When a hand-swung jib is pushed back too far, its arm would strike the machine's column. A yoke that hangs from the boom and carries rubber strips stops it; this part is the yoke's left half. x and y are from the column's centre, z from the boom's underside.

- Boom pad: face at x = -50 mm, M8 threads at y = ±20, z = 30 and 75 mm. On each screw a spacer sleeve, 16 mm across and 50 mm long, stands between pad and guard.
- Keep clear of the column (x = -60, y = -100 mm) and of an energy chain reaching x = -96 mm. The column slides past; the chain's near run hangs from the boom and travels with the guard.
- Right half: welded on edge to edge at x = -15 mm; its front wall lies from y = -116 to -110 mm, z = -170 to -85 mm.
- Glued outside: one strip at z = -125 to -85 mm, along the front and back along the side to y = 105 mm, and one at z = -170 to -130 mm, back to y = -70 mm.
- Struck at hand pace by about 33 kg of arms and lifter, with up to 50 kg hanging from them.
- 60 a year.

Front wall and side wall come from one piece of 6 mm S355 with a single bend, so no weld lies in the corner. The thickness follows from the right half, which it meets edge to edge. The side wall's inner face is at x = -100 mm, 4 mm outside the chain; the front wall's is at y = -110 mm, 10 mm off the column. The bend's inside radius is 14 mm, so the rubber strips follow it in a gentle curve.

Steel stands only where something needs it. A 40 mm high band backs the upper strip as far as y = 85 mm. In front it is deepened for the lower strip, which ends at y = -70 mm. From the band an ear narrows to 80 mm and rises to z = 90 mm, with four 9 mm holes for the M8 screws. The inner corners are rounded, as the ear takes the blow in bending. It is laser-cut, folded and tumbled, then coated after welding.

The part in build123d (millimetres):

```python
"""Left guard. Here z is from the floor, with the column down: the boom's underside is at z = 2100."""

from build123d import *

UP = (Align.CENTER, Align.CENTER, Align.MIN)
CUT = Mode.SUBTRACT
X = Vector(1, 0, 0)
Z = Vector(0, 0, 1)
SIDES = (-1, 1)
CLEAR = {3: 3.4, 4: 4.5, 5: 5.5, 6: 6.6, 8: 9, 10: 11, 16: 18}  # ISO 273


def facing(at, way, across=None):
    """The place at a point whose z runs that way."""
    return Plane(origin=at, z_dir=way, x_dir=across).location


OUTER_D = 200
BOOM_Z = 2100
BOOM_W = 80
CATCH_SCREWS, CATCH_PAD = [(y, z) for y in (-73, -33) for z in (30, 75)], (10, 70, 75)
GUARD_T = 6
GUARD_R = 14
GUARD_FRONT = -110
GUARD_SPACERS = (50, 20)
GUARD_XS = [side * (BOOM_W / 2 + CATCH_PAD[0] + length) for side, length in zip(SIDES, GUARD_SPACERS)]
GUARD_EAR_W, GUARD_EAR_TOP, GUARD_BACK = 80, 2190, 85
BUFFER_H = 40
HEAD_BUFFER = (1975, 105)
ARM_BUFFER = (1930, -70)


def profile(points, plane):
    """A closed outline from (u, v) or (u, v, radius)."""
    with BuildSketch(plane) as section:
        Polygon(*[p[:2] for p in points], align=None)
        for u, v, *radius in points:
            if radius:
                fillet(section.vertices().sort_by_distance((u, v, 0))[0], radius[0])
    return section.sketch


def folded(points, thickness, plane):
    """The section of a folded sheet, from the corners (u, v, inside radius) of one face; the metal lies to its left."""
    places = [Vector(p[:2]) for p in points]
    lefts = [Z.cross(b - a).normalized() for a, b in zip(places, places[1:])]
    near, far = [], []
    for point, place, a, b in zip(points, places, [lefts[0], *lefts], [*lefts, lefts[-1]]):
        across = place + (a + b) * (thickness / (1 + a.dot(b)))
        radii = [point[2] + thickness, point[2]][::1 if a.cross(b).Z > 0 else -1] if len(point) > 2 else []
        near.append((place.X, place.Y, *radii[:1]))
        far.append((across.X, across.Y, *radii[1:]))
    return profile(near + far[::-1], plane)


def rod(at, way, d, length, mode=Mode.ADD):
    with Locations(facing(at, way)):
        Cylinder(d / 2, length, align=UP, mode=mode)


def drill(at, way, d, depth):
    rod(at, way, d, depth, CUT)


CATCH_MIDDLE = [sum(values) / len(CATCH_SCREWS) for values in zip(*CATCH_SCREWS)]
GUARD_SCREWS = [(y - CATCH_MIDDLE[0], BOOM_Z + z) for y, z in CATCH_SCREWS]


def guard_line(out, back):
    """The guard's plan, that far outside its inner face and open at the back."""
    (left, right), front, radius = GUARD_XS, GUARD_FRONT - out, GUARD_R + out
    return [(right + out, back), (right + out, front, radius), (left - out, front, radius), (left - out, back)]


hand = -1

(low, _), (foot, cheek), front, ear = HEAD_BUFFER, ARM_BUFFER, GUARD_FRONT - 2 * GUARD_T, GUARD_EAR_W / 2
high = low + BUFFER_H
side = [(front, foot), (cheek, foot, 5), (cheek, low, 10), (GUARD_BACK, low, 5), (GUARD_BACK, high, 10), (ear, BOOM_Z, 20), (ear, GUARD_EAR_TOP, 10),
        (-ear, GUARD_EAR_TOP, 10), (-ear, BOOM_Z, 20), (-GUARD_BACK, high, 5), (front, high)]
with BuildPart() as guard:
    extrude(folded(guard_line(0, OUTER_D / 2), GUARD_T, Plane.XY.offset(foot)), GUARD_EAR_TOP - foot, dir=Z)
    extrude(profile(side, Plane.YZ), OUTER_D, both=True, mode=Mode.INTERSECT)
    for y, z in GUARD_SCREWS:
        drill((-OUTER_D, y, z), X, CLEAR[8], 2 * OUTER_D)
    split(bisect_by=Plane((sum(GUARD_XS) / 2, 0, 0), z_dir=hand * X))

result = guard.part
```
